When a short circuit pulls in the solenoid's plunger, something must carry that stroke out through the fixed core to the trip lever. That is this part.

Datum, mm: along the solenoid's axis from the inner end of the core's mounting, positive towards the plunger.

- The core's bore is 2.5 in diameter from -1.6 to 2.8, then widens to 3.5 up to its face at 6.8.
- The plunger's face rests at 11.3 and travels 4.5, onto the core. It has a central hole, 2.4 in diameter and 4 deep.
- A return spring, 3.1 outside and 2.7 inside diameter, stands on the step at 2.8 and must push plunger and rod back together. It needs at least 2 of length when the plunger is home.
- At rest the tip waits at -3.4 for the trip lever.

The plunger pulls about 1.8 N at 100 A and strikes harder in a real fault. Core and plunger are live at up to 600 V, and the moving contact lies just beyond the lever. Annual quantity 600,000.

The tip travels 4.5 mm towards the moving contact while the core around it is live. A metal rod would carry the core's voltage into the open gap, so this one is PBT-GF30 V0, injection moulded.

It is a plain round rod, 2.2 mm in diameter and 18.7 mm long: 3.4 mm out to the lever, 11.3 mm back to the plunger's face and 4 mm inside the plunger. It has 0.15 mm of clearance all round in the core's bore and 0.1 mm in the plunger, so it slides freely and drops in without force. At 1.8 N its 3.8 mm² section sees only 0.5 MPa, which leaves a wide margin for the blow of a fault.

A collar, 3.2 mm in diameter and 0.9 mm thick, sits against the plunger's face. The return spring bears on it, so one spring returns both parts and holds them together with no press fit or glue. With the plunger home, the collar enters the core's 3.5 mm pocket and leaves the spring 4 - 0.9 = 3.1 mm.

The model, in CadQuery:

```python
"""Push rod. Z runs from its tip towards the plunger; the brief's datum lies at Z = 3.4."""

import cadquery as cq

STRIKE_X = -2.7
YOKE_PATH = [(0.1, 44.5), (0.1, 32.4), (22.2, 32.4), (22.2, 44.3)]
YOKE_T = 1.2
SOLENOID_AT = (YOKE_PATH[0][0] + YOKE_T / 2, 39.5)
CORE_L = 6.8
PLUNGER_STROKE = 4.5
ROD_D = 2.2
ROD_GRIP = 4
ROD_OUT = SOLENOID_AT[0] - STRIKE_X
COLLAR_D = 3.2
COLLAR_T = 0.9
PLUNGER_AT = CORE_L + PLUNGER_STROKE

face = ROD_OUT + PLUNGER_AT
rod = cq.Workplane("XY").circle(ROD_D / 2).extrude(face + ROD_GRIP)
# the spring holds this collar on the plunger
collar = cq.Workplane("XY", origin=(0, 0, face - COLLAR_T)).circle(COLLAR_D / 2).extrude(COLLAR_T)

result = rod.union(collar)
```
